Two steel tubes form a walk-behind mower's handlebar, and this part ties them together and carries the electrics. Heights are measured along the handlebar from its hinge, widths from its middle. The tubes are 31.75 mm across; their centres lie 42 mm out at height 22 and 168 mm out at 722. The driver may shove sideways with 300 N at height 990.

A fuse box takes M6 screws at ±35, height 286, and reaches up to 346. A controller board stands on four M3 standoffs at ±64, heights 461 and 569. Its welded case covers heights 440 to 590, with cable glands 22 mm beyond each end. A 12 mm loom has to cross from back to front below the case, and a 6 mm cable above it. Keep between heights 200 and 670. It lives outdoors; 150 a year.

A flat plate between the tubes does both jobs. Tied together, they take the 300 N shove as push and pull: 300 × 0.77 m over their spacing of 156 mm gives 1.5 kN in each at the plate's lower end.

It is laser cut from 3.42 mm S235 and welded along both tubes, then powder coated with the handlebar. The sides follow the tubes' splay of 10 degrees, so the plate grows from 124 to 284 mm over a height of 446.

Two slots of 70 × 22 mm let the cables through. They sit at heights 378 and 648, in the free strips below and above the case and its glands. At the lower one, 55 mm of plate is left on each side. Powder coat alone is thin on the sharp corners of their cut edges; the shaking cables could rub it off, chafe through and short to the frame. So both slots get push-on rubber edge trim for 3.5 mm plate, after coating and before the cables go in. It has no metal core, so that it bends round the slots' ends of 11 mm radius, and is glued on; each slot takes 165 mm. It may stand 2 mm proud all round, which leaves 18 mm of height for the 12 mm loom. The fuse box gets 6.6 mm holes. The 4.2 mm holes for the pressed standoffs are drilled in a jig.

The model, in build123d:

```python
"""Web. The plate between the stems."""

from math import acos, atan2, cos, degrees, radians, sin, tan
from build123d import *

X = Vector(1, 0, 0)
Z = Vector(0, 0, 1)
T35 = 3.42
CLEAR = {3: 3.4, 4: 4.5, 5: 5.5, 6: 6.6, 8: 9, 10: 11, 12: 13.5, 14: 15, 16: 17, 20: 20.5, 22: 22.5}
HUB_BAR = 44.45
STEM_D = 31.75
STEM_FOOT = Vector(0, 42, HUB_BAR / 2)
YOKE = Vector(0, 168, 722)
WEB_SPAN, WEB_SLOTS = (222, 668), [(0, 378), (0, 648)]
BOARD_Z = 515
BOARD_HOLES = [(y, z) for y in (-64, 64) for z in (-54, 54)]
FUSE_SCREWS = [(-35, 286), (35, 286)]


def at(point, way=Z, x=None):
    """The place whose z axis points along way."""
    return Plane(point, x_dir=x, z_dir=way).location


def outline(corners, plane=Plane.XY):
    """A face through corners (x, y) or (x, y, radius)."""
    points, turns = [Vector(c[0], c[1]) for c in corners], []
    for k, corner in enumerate(corners):
        p, r = points[k], corner[2] if len(corner) > 2 else 0
        if r:
            back, on = (points[k - 1] - p).normalized(), (points[(k + 1) % len(points)] - p).normalized()
            half = acos(back.dot(on)) / 2
        turns.append((p + back * (r / tan(half)), p + (back + on).normalized() * (r / sin(half) - r), p + on * (r / tan(half))) if r else (p,))
    with BuildSketch(plane) as face:
        with BuildLine():
            for before, turn in zip(turns[-1:] + turns, turns):
                if (turn[0] - before[-1]).length > 1e-6:
                    Line(before[-1], turn[0])
                if len(turn) > 1:
                    ThreePointArc(*turn)
        make_face()
    return face.sketch


def barrels(points, way, d, length, mode=Mode.ADD):
    with Locations(*[at(p, way) for p in points]):
        Cylinder(d / 2, length, align=(Align.CENTER, Align.CENTER, Align.MIN), mode=mode)


def holes(points, way, d, depth):
    barrels(points, way, d, depth, Mode.SUBTRACT)


STEM_SPLAY = degrees(atan2(YOKE.Y - STEM_FOOT.Y, YOKE.Z - STEM_FOOT.Z))

edge = lambda z: STEM_FOOT.Y + (z - STEM_FOOT.Z) * tan(radians(STEM_SPLAY)) - STEM_D / 2 / cos(radians(STEM_SPLAY))
low, high = WEB_SPAN
face = lambda points: [(-T35 / 2, y, z) for y, z in points]
with BuildPart() as p:
    extrude(outline([(-edge(low), low), (edge(low), low), (edge(high), high), (-edge(high), high)], Plane.YZ.offset(-T35 / 2)), T35, X)
    holes(face(FUSE_SCREWS), X, CLEAR[6], T35)
    holes(face([(y, BOARD_Z + z) for y, z in BOARD_HOLES]), X, 4.2, T35)
    with BuildSketch(Plane.YZ.offset(-T35 / 2)):
        with Locations(*WEB_SLOTS):
            SlotOverall(70, 22)  # 18 high inside the rubber edge trim
    extrude(amount=T35, mode=Mode.SUBTRACT)

result = p.part
```
